This part closes the top of a six-rotor drone's centre body and ties six arm clamps together. 200 a year. Measure from the body's centre, with arms every 60 degrees from x.

- Clamps: flat tops with M4 threads at radii 88 and 133.5, 17.5 mm to each side of the arm's axis. An M3 keeper screw sits on the axis at radius 90.5.
- Clamp bolts, M3 with 5.5 mm heads, go in from above at radii 88 and 133.5, 25.3 mm anticlockwise of the axis.
- Four leg posts, 24 mm across, at (±110, ±121.5). M3 screws pass down them at x = 104 and 116, y = 114.5 and 128.5, and mirrored.
- Power plugs below reach out to radius 70 and are handled from above.
- At peak thrust each clamp pushes inward with 1.9 kN.
- The canopy leaves ±142 in x and ±180 in y; its corner walls, which face 48 degrees from the x axis, stand 178 from the centre.
- Spray mist; low mass and cost.

The load lies in the plane of the part, so a flat sheet does the job. I laser cut it from 1.5 mm 6061-T6, which needs no tool, and anodise it against the spray.

A hexagonal opening, 140 mm across flats, leaves every plug within reach. What remains is a ring. With all six clamps pushing inward, the ring force equals one push, 1.9 kN. The narrowest section, beside a window, has 48 mm², so it sees about 40 MPa before local bending.

That leaves room for twelve rounded windows, which save about 40 g. The clamp bolts get 6.5 mm holes, so their heads and the driver pass through and an arm can be released with the plate in place. The M4 and M3 screws have 4.5 and 3.4 mm holes. The outline is 278 x 274 mm and runs out to the leg posts at its corners.

CAD program (CadQuery, mm):

```python
"""Upper plate."""

import math
import cadquery as cq

ARM_Z = 410  # arm axes above the floor
ARM_ANGLES = range(0, 360, 60)
CLEAR = {2.5: 2.9, 3: 3.4, 4: 4.5, 6: 6.4}
PLATE_T = 1.5
PLATE_GAP = 45
UPPER_REACH, UPPER_LOBE_HALF, UPPER_CORNER, UPPER_CORNER_R, OPENING_R = 139, 36, (120, 137), 16, 70
ARM_WINDOW, BAY_WINDOW, WINDOW_R, WINDOW_CORNER_R = (28, 28), (26, 36), 111, 8
ROOT_R = 82
ROOT_L = 56
ROOT_INNER_FLANGE, ROOT_OUTER_FLANGE = 12, 9
ROOT_SCREW_Y = 17.5
ROOT_PINCH_Y = 25.3
DRIVER_HOLE = 6.5
KEEPER_X = 8.5
SKID_D = 18
SKID_HALF_TRACK, SKID_CORNER_U, SKID_TOP_V = 285, 240, 400
SPLAY, RAKE = 25.5, 16
SOCKET_SCREW_XS, SOCKET_SCREW_Y, SOCKET_THREAD = (104, 116), 7, 8


def sin(angle):
    return math.sin(math.radians(angle))


def cos(angle):
    return math.cos(math.radians(angle))


def tan(angle):
    return math.tan(math.radians(angle))


def polar(radius, angle, aside=0):
    return radius * cos(angle) - aside * sin(angle), radius * sin(angle) + aside * cos(angle)


def both_sides(half):
    """Corners (x, y) and their mirror images across x = 0."""
    return half + [(-x, y) for x, y in reversed(half)]


LOWER_TOP = ARM_Z - PLATE_GAP / 2
LOWER_Z = LOWER_TOP - PLATE_T
ROOT_FLANGES = [(ROOT_INNER_FLANGE / 2, ROOT_INNER_FLANGE), (ROOT_L - ROOT_OUTER_FLANGE / 2, ROOT_OUTER_FLANGE)]  # middle, length
ROOT_HOLES = [(x, side * ROOT_SCREW_Y) for x, _ in ROOT_FLANGES for side in (1, -1)]
ROOT_SCREWS = [polar(ROOT_R + x, a, y) for a in ARM_ANGLES for x, y in ROOT_HOLES]
ROOT_PINCHES = [polar(ROOT_R + x, a, ROOT_PINCH_Y) for a in ARM_ANGLES for x, _ in ROOT_FLANGES]
KEEPERS = [polar(ROOT_R + KEEPER_X, a) for a in ARM_ANGLES]
SKID_PLANE = cq.Plane(origin=(SKID_HALF_TRACK, 0, SKID_D / 2), xDir=(0, 1, 0), normal=(cos(SPLAY), 0, sin(SPLAY)))  # the right skid
SKID_TOP_U = SKID_CORNER_U - SKID_TOP_V * tan(RAKE)
LEG_TOP = SKID_PLANE.toWorldCoords((SKID_TOP_U, SKID_TOP_V, 0))
LEG_WAY = (SKID_PLANE.toWorldCoords((SKID_CORNER_U, 0, 0)) - LEG_TOP).normalized()  # down the right rear leg
SOCKET_LEAN = LEG_WAY.y / -LEG_WAY.z
SOCKET_Y = LEG_TOP.y - (LOWER_Z - LEG_TOP.z) * SOCKET_LEAN  # middle of a socket's top face
SOCKET_SCREW_YS = [side * SOCKET_SCREW_Y + SOCKET_THREAD / 2 * SOCKET_LEAN for side in (1, -1)]
SOCKET_SCREWS = [(side * x, end * (SOCKET_Y + y)) for side in (1, -1) for end in (1, -1) for x in SOCKET_SCREW_XS for y in SOCKET_SCREW_YS]


def upper_plate_blank():
    x, y = UPPER_CORNER
    return (
        cq.Workplane("XY")
        .polyline(both_sides([(x, -y), (UPPER_REACH, -UPPER_LOBE_HALF), (UPPER_REACH, UPPER_LOBE_HALF), (x, y)]))
        .close()
        .extrude(PLATE_T)
        .edges("|Z and (>Y or <Y)")
        .fillet(UPPER_CORNER_R)
        .edges("|Z and (>X or <X)")
        .fillet(12)
    )


def upper_plate_opening():
    return (
        cq.Workplane("XY")
        .polyline([polar(OPENING_R / cos(30), a + 30) for a in ARM_ANGLES])
        .close()
        .extrude(PLATE_T)
        .edges("|Z")
        .fillet(12)
    )


plate = upper_plate_blank().cut(upper_plate_opening())

for window, start in ((ARM_WINDOW, 0), (BAY_WINDOW, 30)):
    windows = (
        cq.Workplane("XY")
        .polarArray(WINDOW_R, start, 360, len(ARM_ANGLES))
        .rect(*window)
        .extrude(PLATE_T, combine=False)
        .edges("|Z")
        .fillet(WINDOW_CORNER_R)
    )
    plate = plate.cut(windows)

plate = (
    plate.faces(">Z")
    .workplane(origin=(0, 0, 0))
    .pushPoints(ROOT_SCREWS)
    .hole(CLEAR[4])
    .pushPoints(KEEPERS + SOCKET_SCREWS)
    .hole(CLEAR[3])
    .pushPoints(ROOT_PINCHES)
    .hole(DRIVER_HOLE)
)

result = plate
```
